Design the stator of a reversible vane motor, 20,000 a year. Datum: front face and rotor axis; angles are from straight up.

- It slides into a 34 mm housing bore, clamped between flat plates at 0 and 35 mm. A 2.5 mm pin, 15 mm below the axis, runs its full length.
- The rotor is 22.5 mm across with five vanes, which may stand out 3.5 mm. It needs 0.07 mm of running gap where it comes closest, at the bottom.
- Each plate has 4.4 mm ports at radius 13.25, at 148° and 212°. At the rear plate air enters by one of them and the other vents, depending on direction.
- Exhaust collects in a ring channel in the housing, from 10.5 to 32.5 mm, and leaves by two 8 mm holes underneath, 11.4 mm apart and about 33 mm from the front.

The motor runs at 16,000 rpm on up to 7 bar, with little oil.

Vane tips rub this bore at 16,000 rpm, so it is 16MnCr5, turned from tube, case-hardened and ground.

A 26 mm bore set 1.68 mm above the rotor's axis gives the 0.07 mm gap at the bottom and lets the vanes stand out 3.43 mm at the top. The wall there is 2.3 mm, the thinnest of the plain ring.

Pockets 8 mm long, cut alike at both ends, lead air from the rear plate's ports into the bore. Two exhaust slots, 4 mm wide, open the top to about 24° either side. From there to the nearest feed pocket is some 86°, more than the 72° between vanes, so a vane always separates feed from exhaust, whichever way it runs.

A flat underneath, 29 mm long, leads the exhaust to the housing's two holes. A notch of 2.6 mm takes the pin. Everything is symmetrical end to end, so the cylinder can't be fitted the wrong way round.

The part in OpenSCAD (millimetres):

```openscad
// Cylinder. Both ends are alike, so it works either way round. x runs back from the front face; straight up is +Y.

$fn = 96;

BORE_D = 34;
PORT_ANGLES = [148, 212];
KEY_R = 15;
KEY_SLOT = 2.6;
CYLINDER_L = 35;
CYLINDER_BORE = 26;
PART_D = BORE_D - 0.04; // all that slides into the motor bore
ROTOR_D = 22.5;
SEAL_GAP = 0.07;
OFFSET = (CYLINDER_BORE - ROTOR_D) / 2 - SEAL_GAP;
POCKET_R = 12.75;
POCKET_END = 120;
POCKET_D = 4;
POCKET_L = 8;
EXHAUST_AT = [CYLINDER_L / 2 - 3.5, CYLINDER_L / 2 + 3.5];
EXHAUST_W = 4;
EXHAUST_FLOOR = 13.2;
UNDERPASS_L = 29;
UNDERPASS_Y = -14.5; // a flat under the cylinder, which leads the exhaust from the housing's ring channel into the housing's two holes
eps = 0.01;

// Stands its children on the YZ plane at x, with their z along +X.
module across(x) {
    translate([x, 0, 0]) rotate([90, 0, 90]) children();
}

// The locating pin's notch in the rim of a motor part.
module key_slot(angle = 180) {
    rotate(angle)
        translate([KEY_R + 3 - KEY_SLOT / 2, 0])
            square([6, KEY_SLOT], center = true);
}

// A curved slot with round ends, sunk from x.
module pocket(x, start) {
    span = PORT_ANGLES[0] - POCKET_END;
    depth = POCKET_L + eps;
    across(x) rotate(start) {
        rotate_extrude(angle = span)
            translate([POCKET_R - POCKET_D / 2, 0])
                square([POCKET_D, depth]);
        for (a = [0, span])
            rotate(a) translate([POCKET_R, 0, 0])
                cylinder(d = POCKET_D, h = depth);
    }
}

difference() {
    across(0) linear_extrude(CYLINDER_L) difference() {
        circle(d = PART_D);
        translate([OFFSET, 0]) circle(d = CYLINDER_BORE);
        key_slot();
    }

    for (x = [-eps, CYLINDER_L - POCKET_L], start = [POCKET_END, PORT_ANGLES[1]])
        pocket(x, start);

    for (x = EXHAUST_AT)
        translate([x, EXHAUST_FLOOR + 3, 0])
            cube([EXHAUST_W, 6, BORE_D], center = true);

    translate([CYLINDER_L / 2, UNDERPASS_Y - 3, 0])
        cube([UNDERPASS_L, 6, BORE_D], center = true);
}
```
